Two folding blades swing on this piece, which sits on a drone motor. Heights count from the motor's face, on its axis.

The motor offers a 38 mm face, an 8 mm pilot 3 mm high, and four M4 threads on a 28 mm circle at 45°. The blades pivot at x = ±30. Their roots are 13 mm in radius, and with washers each needs 13.7 mm of height. Each turns on a steel bush with a 7.98 mm spigot, 2.5 long, at both ends; an M5 bolt from above clamps it. A flat strap over the blades, 24 mm wide, takes the upper spigots and is held by M4 screws at x = ±12; it has a 7.6 mm notch over each of the motor's screws.

At 4,400 rpm a blade pulls outward with 2.3 kN, half of it here. Lift reaches 147 N, torque 5.7 N m. The assembled propeller must come off by the motor's four screws. We need 1,800 yearly.

The blade's pull decides the design. Half of 2.3 kN presses the spigot on its seat: 1,150 N / (8 × 2.5 mm) = 58 MPa, well within 6061-T6. The seats are 8 mm across and 2.7 deep, so the bush rests on its shoulder and not on the spigot's end. Below them 6.3 mm remain for the M5 thread.

I mill the hub from plate in two set-ups, with its posts in one piece. The body is 9 mm thick, 18 mm in radius at the middle and 12 at each pivot, which covers the motor's screws without spare metal between.

Two 8 mm posts at ±12 mm rise 13.7 mm and carry the strap at the height the blades need. They clear the round blade roots by 1 mm. They also leave the four motor screws open from above, and the strap's notches pass their 7 mm heads, so the propeller comes off whole.

The part in build123d (millimetres):

```python
"""Prop hub."""

from math import asin, atan2, cos, hypot, pi, radians, sin
from build123d import *

CLEAR = {3: 3.4, 4: 4.5, 5: 5.5, 6: 6.6, 8: 9}  # ISO 273 medium clearance holes
PILOT_D = 8
PROP_PCD = 28  # four M4
BLADE_PIVOT = 30
JAW_R = 12
JAW_T = 9
HUB_R = 18
POST_X = 12
POST_D = 8
SPIGOT_SEAT = (8, 2.7)
BLADE_ROOT_T = 11
BLADE_WASHER = (20, 10.2, 1)
WAVE_ROOM = 0.7
JAW_GAP = BLADE_ROOT_T + 2 * BLADE_WASHER[2] + WAVE_ROOM
PROP_SCREWS = [(PROP_PCD / 2 * cos(radians(a)), PROP_PCD / 2 * sin(radians(a))) for a in range(45, 360, 90)]
BOTTOM = (Align.CENTER, Align.CENTER, Align.MIN)


def belt(discs, plane=Plane.XY):
    """The outline of a belt drawn anticlockwise round discs (x, y, radius)."""
    normals = [atan2(b[1] - a[1], b[0] - a[0]) - pi / 2 + asin((a[2] - b[2]) / hypot(b[0] - a[0], b[1] - a[1])) for a, b in zip(discs, discs[1:] + discs[:1])]
    rim = lambda disc, t: (disc[0] + disc[2] * cos(t), disc[1] + disc[2] * sin(t))
    with BuildSketch(plane) as outline:
        with BuildLine():
            for k, disc in enumerate(discs):
                start, end = normals[k - 1], normals[k]
                ThreePointArc(rim(disc, start), rim(disc, start + (end - start) % (2 * pi) / 2), rim(disc, end))
                Line(rim(disc, end), rim(discs[(k + 1) % len(discs)], end))
        make_face()
    return outline.sketch


def bore(d, point, way, depth):
    """A drilled hole from point along way."""
    return Solid.make_cylinder(d / 2, depth, Plane(origin=point, z_dir=way))


with BuildPart() as hub:
    extrude(belt([(-BLADE_PIVOT, 0, JAW_R), (0, 0, HUB_R), (BLADE_PIVOT, 0, JAW_R), (0, 0, HUB_R)]), amount=JAW_T)
    with Locations((-POST_X, 0, JAW_T), (POST_X, 0, JAW_T)):
        Cylinder(POST_D / 2, JAW_GAP, align=BOTTOM)
    Hole(PILOT_D / 2)
    with Locations(*PROP_SCREWS):
        Hole(CLEAR[4] / 2)
    with Locations((-POST_X, 0), (POST_X, 0)):
        Hole(4 / 2)
    with Locations((-BLADE_PIVOT, 0), (BLADE_PIVOT, 0)):
        Hole(5 / 2)
    add([bore(SPIGOT_SEAT[0], (side * BLADE_PIVOT, 0, JAW_T), (0, 0, -1), SPIGOT_SEAT[1]) for side in (-1, 1)], mode=Mode.SUBTRACT)

result = hub.part
```
